- Covers the return spring of a spirit measure, moves up with the valve stem, and ends its stroke. Guests see it.
- Heights from the top of the trigger's hub, which is 17 mm across and clamps the part from below.
- Stem: a 10 mm threaded end passes through the part into the hub. A shoulder, 11.3 mm across, presses down at 1.5 mm.
- Spring: 14.8 mm outside, standing in the part, up to 28 N.
- Overhead, the fixed vessel, of clear plastic, has a skirt with a 25.2 mm bore whose mouth is at 29 mm. Inside it a 17.2 mm boss, on which the spring's top bears, ends at 34 mm, and a flat ceiling lies at 44 mm.
- Stroke: 14 mm, ended by this part against the ceiling. The lift can push with 120 N.
- The spring must be hidden at rest.
- Spirits, nightly washing; 120 a year.

A cup does all three jobs, but it can't hide the whole spring by itself. It is 30 mm high: its rim meets the ceiling after 14 mm, and at rest it reaches 1 mm into the skirt. The spring goes on up to the boss at 34 mm, so its top 4 mm shows through the clear skirt. A higher cup would shorten the stroke, so the vessel's designer is asked for an opaque band round the skirt's outside, 15 mm high, from its mouth up to the ceiling, that stands spirits and nightly washing. At rest the cup's rim will be behind this band, so the two together will hide the spring. The vessel still lacks the band, and until it is on, the spring isn't hidden as it must be.

The cup is a cone, 18 mm outside at the foot and 24.4 mm at the rim. The foot suits the 17 mm hub and leaves 15.6 mm inside, which centres the spring with 0.4 mm a side. The rim clears the skirt by 0.4 mm. When the cup is fully raised, the boss reaches 10 mm into it, where the cone is almost 20 mm wide inside.

The floor is 1.5 mm thick with a 10.2 mm hole, so the stem's shoulder and the hub pinch it between them. The wall is 1.2 mm. At the rim that is 87 mm² of metal, so a 120 N push gives only 1.4 MPa.

It is bored and turned from aluminium bar in one chucking, then polished and chrome plated for looks and washing.

CAD program (build123d, mm):

```python
"""Sleeve."""

from build123d import *

SLEEVE_H = 30
SLEEVE_D = (18, 24.4)
SLEEVE_WALL = 1.2
SLEEVE_FLOOR = 1.5
SLEEVE_HOLE = 10.2


def outline(points, plane=Plane.XY):
    return plane * Face(Wire.make_polygon(points))


def half_section(*points):
    """The (radius, height) outline of a round piece."""
    return outline(points, Plane.XZ)


low, high = SLEEVE_D[0] / 2, SLEEVE_D[1] / 2
with BuildPart() as sleeve:
    revolve(half_section((0, 0), (low, 0), (high, SLEEVE_H), (high - SLEEVE_WALL, SLEEVE_H), (low - SLEEVE_WALL, SLEEVE_FLOOR), (0, SLEEVE_FLOOR)))
    Hole(SLEEVE_HOLE / 2)

result = sleeve.part
```
